- Job: carry the right side wall of an upright gel stand and locate a lift-out buffer tank beside it.
- Datum: wall's inner face x = 0 (outward), glass rear face y = 0 (rearward), bench z = 0.
- The wall is 19 mm thick and stands on the foot at z 19, from y −76 to 83. It has M5 threads at x 9.5, y −58 and 65.
- Tank boss: 18.5 wide with a round end, 2.5 deep, centred at y −39.5, reaching outward to x −10.5.
- Tank locating hole: takes a 3 mm dowel at x −22, y 78, standing 15 mm proud.
- A lid cheek comes to rest on the top face, just inside the wall.
- Load about 80 N, with spilt buffer. The whole stand may be 190 mm deep.
- 200 a year.

With 80 N on it the foot is lightly loaded; what matters is a steady base and true positions for the tank. It is milled from 19 mm PVC slab, which buffer does not harm and which needs no tool at 200 a year.

The block is 57 × 172 mm. It reaches 28 mm inward, under the tank's boss and dowel, and 10 mm beyond the wall's outer side. It runs 7 mm past the wall in front and 6 mm behind, inside the 190 mm allowed.

The boss drops into a round-ended recess, 19 mm wide and 3 mm deep, open at the inner edge, with 0.25 mm to spare on each side. The dowel hole is 2.95 mm, for a press fit, and 15 mm deep, so a 30 mm pin stands half out.

The M5 screws come from below. Counterbores 10 mm wide and 6 mm deep keep their heads off the bench. The top edge is rounded to 2 mm.

CAD program (FreeCAD, mm):

```python
"""Right foot."""

import FreeCAD as App
import Part
from FreeCAD import Vector

SLAB = 19
FOOT_IN, FOOT_OUT, FOOT_FRONT, FOOT_BACK, FOOT_R, FOOT_EDGE = -28, 29, -83, 89, 4, 2
RECESS_END, RECESS_Y, RECESS_W, RECESS_DEEP = -10, -39.5, 19, 3  # takes a boss of the lower tank
DOWEL_AT = (-22, 78)
DOWEL_DEEP = 15
PIN_SEAT = 2.95
FOOT_SCREWS = (-58, 65)
FOOT_HOLE = 5.5
FOOT_BORE = 10
FOOT_SINK = 6


def slot(start, end, v, width, z):
    """Face open towards start, with a round end."""
    r = width / 2
    a = Vector(start, v - r, z)
    b = Vector(end - r, v - r, z)
    c = Vector(end - r, v + r, z)
    d = Vector(start, v + r, z)
    return Part.Face(Part.Wire([
        Part.makeLine(a, b),
        Part.Arc(b, Vector(end, v, z), c).toShape(),
        Part.makeLine(c, d),
        Part.makeLine(d, a),
    ]))


foot = Part.makeBox(FOOT_OUT - FOOT_IN, FOOT_BACK - FOOT_FRONT, SLAB, Vector(FOOT_IN, FOOT_FRONT, 0))
foot = foot.makeFillet(FOOT_R, [e for e in foot.Edges if abs(e.CenterOfMass.z - SLAB / 2) < 1e-4])
foot = foot.makeFillet(FOOT_EDGE, [e for e in foot.Edges if abs(e.CenterOfMass.z - SLAB) < 1e-4])

recess = slot(FOOT_IN - 5, RECESS_END, RECESS_Y, RECESS_W, SLAB)
foot = foot.cut(recess.extrude(Vector(0, 0, -RECESS_DEEP)))
foot = foot.cut(Part.makeCylinder(PIN_SEAT / 2, DOWEL_DEEP, Vector(*DOWEL_AT, SLAB - DOWEL_DEEP)))
for y in FOOT_SCREWS:
    foot = foot.cut(Part.makeCylinder(FOOT_HOLE / 2, SLAB, Vector(SLAB / 2, y, 0)))
    foot = foot.cut(Part.makeCylinder(FOOT_BORE / 2, FOOT_SINK, Vector(SLAB / 2, y, 0)))

result = foot
Part.show(result)
```
